This shutter opens and closes the outlets of a fertilizer hopper. Above it lies a flat steel plate, 121 mm in radius, with three openings 120 degrees apart; each spans 35 degrees between 50 and 105 mm radius. The shutter turns on a fixed plastic spigot, 56 mm in diameter and 3.5 mm high, with a 70 mm flange below. A rod drives it: the rod's 6 mm upright pin moves 110.6 mm along a straight line that passes 152 mm from the centre, half to each side. To open the outlets, the pin moves the way that one opening's middle points from the centre; looking that way from above, the pin's path lies to the right of the centre. The pin stands in a 4 mm high slit in the rod, level with the shutter. Expect up to 140 N from the rod, and wet, abrasive fertilizer. Build 800 a year.

The pin's travel fixes the turn: 55.3 mm to each side at 152 mm is 20 degrees each way, 40 in all. The plate has three openings like those above it. At 40 degrees they stand 5 degrees past the outlets' edges, a lap of 4 mm at the inner radius and 9 mm at the outer.

Because the pin runs straight while the plate turns, its distance from the centre changes from 152 to 162 mm. The tab is therefore forked: a 6.5 mm open slot lets the pin slide, with 1.75 mm to spare at its floor and 9 mm of tab beyond the pin's centre at the ends.

It is stainless 304, laser-cut and tumbled. At 3 mm it runs with 0.5 mm of play on the spigot and in the rod's slit 0.5 mm clear on each face. The disc's 113 mm radius covers the outlets by 8 mm. The 56.5 mm bore turns freely on the spigot.

The part in OpenSCAD (millimetres):

```openscad
// Turning plate. Drawn in the middle of its travel, with the tab toward -Y. The tab is forked, and slides onto the rod's pin.

$fn = 96;

OUTLET_IN = 50;
OUTLET_OUT = 105;
OUTLET_ANGLE = 35;
SHUT_ANGLE = 40;
SHUTTER_T = 3;
SHUTTER_R = 113;
RING_D = 56;
ROD_Y = -152;
PIN_R = -ROD_Y / cos(SHUT_ANGLE / 2);
TAB_R = PIN_R + 9;  // the turning plate's forked tab reaches past the pin's travel both ways
FORK_SPARE = 1.5;
PIN_D = 6;

function arc(r, from, to, steps = 35) =
    [for (i = [0 : steps]) let (a = from + (to - from) * i / steps) r * [cos(a), sin(a)]];

module round_corners(r) {
    offset(r = r) offset(delta = -r) children();
}

// Three rounded sectors.
module outlets() {
    for (a = [0, 120, 240])
        rotate(a)
            round_corners(8)
                polygon(concat(
                    arc(OUTLET_OUT, -OUTLET_ANGLE / 2, OUTLET_ANGLE / 2),
                    arc(OUTLET_IN, OUTLET_ANGLE / 2, -OUTLET_ANGLE / 2)
                ));
}

module fork() {
    reach = TAB_R + ROD_Y + FORK_SPARE;
    translate([0, -TAB_R])
        hull()
            for (y = [-reach, reach])
                translate([0, y]) circle(d = PIN_D + 0.5);
}

// The tab's upper corners lie inside the disc.
module tab() {
    round_corners(1.5)  // mouth of the fork
        difference() {
            round_corners(3)
                polygon([[-22, -100], [-10, -TAB_R], [10, -TAB_R], [22, -100]]);
            fork();
        }
}

linear_extrude(SHUTTER_T)
    difference() {
        union() {
            circle(r = SHUTTER_R, $fn = 360);
            tab();
        }
        circle(r = RING_D / 2 + 0.25, $fn = 180);
        rotate(-SHUT_ANGLE / 2) outlets();
    }
```
